- The turning output of a robot's wrist joint: it links the gear to the next arm section. 1,500 a year.
- Datum z = 0: contact face with that section, z toward the gear. Sizes in mm.
- Next section: bore 38, rim 57, three 3 mm dowels on a 44.5 circle at 30°, 150° and 255°. A V clamp pulls on a 15° flank that starts at 57 across, z = 1.1.
- Fixed housing: front at z = 5.
- Shaft seal, bore 38, z 5.5 to 9.5. Bearing, bore 30, z 9.5 to 19.5, clamped by a nut M26 x 0.75 that must land on its inner ring.
- Gear cup: bore 11, boss 23 across, on a 0.2 friction shim (0.45) at z = 22.8; six M4 on a 17 circle, 5 kN each.
- Cable tube, outside 8, pressed in from z = 7.5; leads pass its 7 bore.
- Torque: 34 N m peak. Tilting moment: 45 N m peak.

Torque enters at a 17 mm screw circle and leaves through dowels, all in a part 29 mm long. The cup's screws hold 6 × 5,000 × 0.45 × 0.0085 = 115 N m by friction, over three times the peak.

I turn it from 7075-T6, which is strong enough for the fine thread and M4 holes and a third of steel's weight. Hard anodising gives the seal a wear-resistant land.

- Journal, cup face, cup spigot and tube seat are turned in one chucking, so gear and bearing share an axis.
- The journal is 30.012 mm and only 7 mm long in a 10 mm bearing. The nut therefore lands on the ring, never on the journal.
- A relief of 24.8 mm lets the threading tool run out.
- The 10.99 mm spigot is the cup's only close fit.
- At the front a 37.94 mm spigot centres the next section. The cable bore flares there, so the leads bend over no square edge.

The part in build123d (millimetres):

```python
"""Small output flange. The brief's datum, the contact face, lies at z = -49.5 here; z runs toward the gear in both."""

import math
from collections import namedtuple
from types import SimpleNamespace
from build123d import *

LARGE = SimpleNamespace(
    name="Large",
    barrel=120, neck=118, nose=-61.5, nose_line=5.5, branch=69, blend=3, arch_top=-27, arch_drop=37, rim=44.2, rim_band=0,
    cap=118, cap_top=80, cap_edge=4, cap_bead=123, bead_high=5, facet_from=46, facet_drop=4, well=10,
    groove_pitch=6, groove_wide=2.5, plaque=(-18, 17, 47), post_circle=94, post_angles=(45, 135, 225, 315), seam=10,
    room=110, branch_room=108, relief=106, relief_from=5, gear_wall=8.5, carrier=(62, 1.5), grease_bore=66,  # cored rooms, and what closes the gear's room
    clamp=114, vee=95, vee_root=88, seam_face=5, seam_screw=(4, 12), lug=(105.6, 4, 7.3), seam_dowel=(5, 10), dowel_circle=78, dowel_angles=(45, 135, 225, 300),
    pilot=68, mouth=64, seat_thick=7, seat_flat=80, seat_slope=7, anchor_x=57,
    bearing=(60, 90, 13), rollers=(74.2, 4.9), bearing_kn=24.3, land=70, land_fillet=2.5, seal=(70, 78, 5), recess=(60, 5),
    disc_bore=43.5, disc_hub=3.5, disc_room=0.5, disc_collar=(75, 9), disc_circle=52, disc_screw=(3, 10), disc_count=12,
    retainer=109, retainer_thick=5.5, retainer_circle=101, retainer_screw=(3, 10), retainer_count=12, cord=1.5, o_groove=(2, 1.2), o_rings=(93, 59),
    gear=25, ring=(85, 10), ring_circle=75, ring_screw=(4, 18), ring_count=16, pitch_circle=63.5, cup_deep=22,
    boss=(40, 5), boss_bore=20, cup_circle=30, cup_screw=(6, 20), cup_count=8, disc_thick=3, washer_thick=3,
    generator_web=7.5, generator_circle=24, generator_screw=(3, 12),
    tube=(15, 13), tube_deep=16, tube_seal=(15, 21, 3), tube_ball=(15, 21, 4), tube_ball_rings=(17, 19),
    ball=(30, 42, 7), ball_rings=(34.2, 37.8), wave=(41.6, 35, 0.5, 2), shaft_bore=18, hub=(28, 26), ring_seat=25,
    stator=(85, 13), winding=5.5, stator_bore=63, stator_rim=2.2, magnet_bore=51, lead=1.6, lead_rows=(-1, 1), lead_angle=180, lead_window=16,
    motor_spigot=90, motor_waist=92, motor_flange=(106, 5), motor_wall=10, tie_circle=97, tie_screw=(4, 45), tie_angles=(30, 90, 150, 210, 270, 330),
    brake=(68, 14), brake_disc=52, brake_circle=62, brake_screw=(3, 20), brake_angle=270, lever=(52, 5, 2), lever_angle=203,
    encoder=56, encoder_track=48.6, encoder_thick=1, encoder_circle=77, encoder_angle=0, link_circle=70, link_angle=60,
    post=3, posts=(20, 27, 5), board=104, board_hole=18, notch=(42, 28), plate_thick=2, plate_window=(0, 54, 72, 6), plate_slot=52, plate_bay=(16, 43),
    plate_screws=((-18, 43), (-24, -41)), pad=(-37, 14, 56), cap_screw=(3, 8), cap_floor=2.5, motor_socket=41, tube_socket=24, branch_socket=(39, 9),
    wire=2.5, bus=2.5, wire_high=3.7, wire_pitch=3, wire_offset=3, cable_tie=(12.5, 8), drop=(50, 31, 19),
    ratio=120, gear_torque=(140, 217), motor_torque=(1.4, 3.9), brake_torque=2, peak=207, speed=150,  # N m, continuous and peak
)
SMALL = SimpleNamespace(
    name="Small",
    barrel=77.5, neck=76, nose=-44.5, nose_line=0, branch=48.5, blend=3, arch_top=-24.5, arch_drop=17, rim=31.7, rim_band=5,
    cap=77, cap_top=63.5, cap_edge=3, cap_bead=81, bead_high=4.5, facet_from=29, facet_drop=4, well=7,
    groove_pitch=5, groove_wide=2, plaque=(-12, 12, 30), post_circle=57, post_angles=(60, 180, 300), seam=9.5,
    room=69, branch_room=67, relief=66, relief_from=4, gear_wall=6.5, carrier=(36, 1.5), grease_bore=38,  # cored rooms, and what closes the gear's room
    clamp=72, vee=57, vee_root=51, seam_face=4.5, seam_screw=(3, 10), lug=(65, 3.5, 6), seam_dowel=(3, 8), dowel_circle=44.5, dowel_angles=(30, 150, 255),
    pilot=38, mouth=34, seat_thick=5, seat_flat=42, seat_slope=3, anchor_x=35.5,
    bearing=(30, 55, 10), rollers=(42.1, 3.8), bearing_kn=8.36, land=38, seal=(38, 48, 4), recess=(28, 3),
    disc_bore=26, disc_hub=1.5, disc_room=1.5, disc_collar=(45, 7), disc_pin=(2.5, 4.8),
    retainer=70, retainer_thick=4.5, retainer_circle=63.5, retainer_screw=(2.5, 8), retainer_count=8, cord=1, o_groove=(1.5, 0.8), o_rings=(57, 34),
    gear=14, ring=(50, 6), ring_circle=44, ring_screw=(3, 12), ring_count=8, pitch_circle=35.56, cup_deep=17.5,
    boss=(23, 3), boss_bore=11, cup_circle=17, cup_screw=(4, 12), cup_count=6, disc_thick=2.5, washer_thick=2,
    generator_web=4, generator_circle=13, generator_screw=(2, 8),
    tube=(8, 7), tube_deep=12, tube_seal=(8, 12, 3), tube_ball=(8, 12, 3.5), tube_ball_rings=(9.2, 10.2),
    ball=(17, 26, 5), ball_rings=(19.9, 23.1), wave=(25.6, 21.4, 0.3, 1.4), shaft_bore=9, hub=(16.5, 14.5), ring_seat=14,
    stator=(50, 8), winding=4, stator_bore=35, stator_rim=1.6, magnet_bore=26, lead=1.4, lead_rows=(0,), lead_angle=120, lead_window=12,
    motor_spigot=55, motor_waist=56, motor_flange=(67, 3.5), motor_wall=7.5, tie_circle=61, tie_screw=(3, 35), tie_angles=(30, 150, 210, 330),
    brake=(38, 10.5), brake_disc=28, brake_circle=33, brake_screw=(2, 16), brake_angle=240, lever=(33, 4, 1.5), lever_angle=210,
    encoder=29, encoder_track=22.5, encoder_thick=1, encoder_circle=46, encoder_angle=30, link_circle=40, link_angle=0,
    post=2.5, posts=(16, 23, 4), board=67, board_hole=11, notch=(26, 20), plate_thick=1.5, plate_window=(8, 40, 40, 16), plate_slot=34, plate_bay=None,
    plate_screws=((3, 28), (-3, -28)), pad=(-19, 10, 34), cap_screw=(2.5, 6), cap_floor=2, motor_socket=25, tube_socket=14, branch_socket=(24, 6.5),
    wire=1.6, bus=2, wire_high=1.6, wire_pitch=2, wire_offset=1.2, cable_tie=(9.3, 5.5), drop=(31, 26, 18),
    ratio=100, gear_torque=(14, 36), motor_torque=(0.25, 0.7), brake_torque=0.4, peak=34, speed=180,  # N m, continuous and peak
)
GEAR_EFFICIENCY = 0.75
SLIP_RING = 1
RUN_GAP = 0.5
NIP = 0.15  # the output bearing stands proud of its seat, so that the retainer presses it before it lands
VEE_FLANK = 15
VEE_EDGE = 1.1
PILOT_LONG = 4
DISC_PITCH, DISC_RELIEF, CUP_GAP = 0.75, 1.3, 1  # the small clamp disc's thread, the width of its relief, and the room under the cup
CUP_SHIM = 0.2  # the diamond-coated friction shim between cup and output flange
BOARD = 1.6
CHIP_GAP = 1.3
SPIGOT = 2
ENCODER_RING = SimpleNamespace(high=3.8, disc=1.2, wall=3, lip=0.5, screw=2, screw_z=2.4, screw_angles=(135, 225))
PLAY = 0.03
SEAM_PLAY = 0.06
TIGHT = 0.012
BREAK = 0.5
SNUG = 0.01
FLARE = 3
for size in (LARGE, SMALL):  # the stack along the axis, from the output to the cap
    size.seat = size.nose - size.seam
    size.clamp_top = size.seam - SLIP_RING - 0.2
    size.bearing_z = size.nose + size.retainer_thick
    size.recess_z = size.bearing_z + NIP
    size.disc_z = size.bearing_z + size.bearing[2]
    size.journal_end = size.disc_z - size.disc_hub - size.disc_room
    size.cup_z = size.disc_z + size.disc_thick + CUP_GAP
    size.shim_z = size.cup_z - CUP_SHIM
    size.ring_z = size.cup_z + size.cup_deep
    size.wall_z = size.ring_z + size.ring[1]
    size.wall_top = size.wall_z + size.gear_wall
    size.carrier_z = size.wall_top - size.carrier[1]
    size.ledge = size.wall_top + SPIGOT
    size.stator_z = size.wall_top + 1 + size.winding
    size.motor_end = size.stator_z + size.stator[1] + size.winding + 1
    size.brake_z = size.motor_end + size.motor_wall
    size.encoder_z = size.brake_z + size.posts[0]
    size.drive_z = size.brake_z + size.posts[1]
    size.plate_z = size.drive_z + BOARD + size.posts[2]
    size.shaft_end = size.encoder_z - CHIP_GAP
    size.tube_ball_z = size.shaft_end - size.tube_seal[2] - RUN_GAP - size.tube_ball[2]
    size.output_ring_z = size.encoder_z + size.encoder_thick + CHIP_GAP
    size.tube_start, size.tube_end = size.disc_z - size.tube_deep, size.output_ring_z + ENCODER_RING.high - ENCODER_RING.lip
    size.journal, size.ball_seat = size.ball[0] + TIGHT, size.ball[1] + PLAY
    size.rated = min(round(size.motor_torque[0] * size.ratio * GEAR_EFFICIENCY), size.gear_torque[0])
    size.brake_socket = size.brake[0] / 2 + 7
PITCH = {2: 0.4, 2.5: 0.45, 3: 0.5, 4: 0.7, 6: 1}
UP, DOWN = (0, 0, 1), (0, 0, -1)
Drilled = namedtuple("Drilled", "at along d depth tap tap_depth pitch sink counter ream", defaults=(0, 0, 0, 0, None, 0))


def tapped(at, along, d, deep, pitch=None):
    pitch = pitch or PITCH[d]
    return Drilled(Vector(at), Vector(along), round(d - pitch, 2), round(deep + 2 * pitch + 0.5, 1), d, deep, pitch)


def reamed(at, along, d, deep):
    return Drilled(Vector(at), Vector(along), round(d - 0.2, 1), deep + 0.5, tap_depth=deep, ream=d)


def polar(d, angle, z=0):
    return Vector(d / 2 * math.cos(math.radians(angle)), d / 2 * math.sin(math.radians(angle)), z)


def spaced(count, first=0):
    return [first + 360 * k / count for k in range(count)]


def chamfered(profile):
    """Diameter and z of each corner of a turned profile; a third number breaks that corner."""
    points = []
    for before, (d, z, *cut), after in zip(profile[-1:] + profile[:-1], profile, profile[1:] + profile[:1]):
        for other in (before, after) if cut else ():
            way = Vector((other[0] - d) / 2, other[1] - z).normalized() * cut[0]
            points.append((round(d + 2 * way.X, 4), round(z + way.Y, 4)))
        points += [] if cut else [(d, z)]
    return points


def half_section(profile):
    with BuildSketch(Plane.XZ) as section:
        with BuildLine():
            Polyline([(d / 2, z) for d, z in chamfered(profile)], close=True)
        make_face()
    return section.sketch


def drill(holes):
    """Cuts the holes in the piece being built; threads stand at their major diameter."""
    tools = []
    for h in holes:
        wide = h.tap or h.ream
        profile = [(0, h.depth + 0.3 * h.d), (h.d, h.depth)] + ([(h.d, h.tap_depth), (wide, h.tap_depth)] if wide else [])
        mouth = wide or h.d
        if h.counter:
            profile += [(mouth, h.counter[1]), (h.counter[0], h.counter[1])]
        if h.sink:
            profile += [(mouth, (h.sink - mouth) / 2), (h.sink + 2, -1)]
        lead = min(profile[-1][1], 0) - 0.05
        profile += [(profile[-1][0], lead), (0, lead)]
        tools.append(Plane(h.at, z_dir=h.along) * Solid.revolve(half_section(profile).face(), 360, Axis.Z))
    add(tools, mode=Mode.SUBTRACT)


def flank_z(j, d):
    return round(j.seam_face + VEE_EDGE + (j.vee - d) / 2 * math.tan(math.radians(VEE_FLANK)), 3)


def plug_profile(j, z=0):
    """Spigot, face and sloping rim of whatever sits on a socket whose shoulder is at z."""
    spigot, face = j.pilot - SEAM_PLAY, z + j.seam_face
    return [(spigot, face - PILOT_LONG, BREAK), (spigot, face), (j.vee, face), (j.vee, face + VEE_EDGE), (j.vee_root, z + flank_z(j, j.vee_root))]


def dowel_spots(j, z):
    """They lie unevenly, so that a seam goes together one way only."""
    return [polar(j.dowel_circle, a, z) for a in j.dowel_angles]


def plug_holes(j, z, deep):
    return [reamed(spot, UP, j.seam_dowel[0] + PLAY, deep) for spot in dowel_spots(j, z + j.seam_face)]


def disc_relief(j):
    return j.disc_bore - 1.6 * DISC_PITCH


def output_flange_profile(j, relief=True):
    """Bearing journal, the cup's face and spigot and the tube's seat are turned in one chucking. The journal ends inside the bearing, so that the clamp disc lands on the ring."""
    wide, deep = j.recess
    bore, floor, journal, spigot, top = j.tube[1], j.seat + deep, j.bearing[0] + TIGHT, j.boss_bore - SNUG, j.cup_z + j.boss[1] - 1
    plug, neck, relief_end = plug_profile(j, j.seat), j.disc_bore - (RUN_GAP if j is LARGE else 0), j.journal_end + DISC_RELIEF
    runout = [(disc_relief(j), j.journal_end), (disc_relief(j), relief_end), (neck, relief_end)] if relief and j is SMALL else [(neck, j.journal_end)]
    return [*plug, (j.vee_root, j.nose - RUN_GAP, 0.3), (j.land, j.nose - RUN_GAP), (j.land, j.bearing_z, 0.3),
            (journal, j.bearing_z), (journal, j.journal_end, BREAK), *runout, (neck, j.cup_z - CUP_GAP, 0.4), (j.boss[0], j.cup_z - CUP_GAP), (j.boss[0], j.shim_z),
            (spigot, j.shim_z), (spigot, top, 0.3), (j.tube[0] + 0.2, top, 0.3), (j.tube[0] + 0.2, j.cup_z), (j.tube[0], j.cup_z - BREAK), (j.tube[0], j.tube_start),
            (bore, j.tube_start), (bore, floor, FLARE), (wide, floor), (wide, plug[0][1], BREAK)]


DISC_HEADS = LARGE.disc_z + LARGE.disc_thick - LARGE.disc_screw[0] - 0.2
DISC_ANGLES = spaced(LARGE.disc_count, 15)


def output_flange_holes(j):
    grip = j.cup_screw[1] - j.washer_thick - j.boss[1] - CUP_SHIM
    disc = [tapped(polar(j.disc_circle, a, j.journal_end), DOWN, j.disc_screw[0], j.disc_screw[1] - DISC_HEADS + j.journal_end + 1) for a in DISC_ANGLES] if j is LARGE else []
    return [tapped(polar(j.cup_circle, a, j.shim_z), DOWN, j.cup_screw[0], grip + 1.5) for a in spaced(j.cup_count)] + disc + plug_holes(j, j.seat, j.seam - j.seam_face)


profile = output_flange_profile(SMALL)
holes = output_flange_holes(SMALL)

with BuildPart() as piece:
    revolve(half_section(profile), Axis.Z)
    if holes:
        drill(holes)

result = piece.part
```
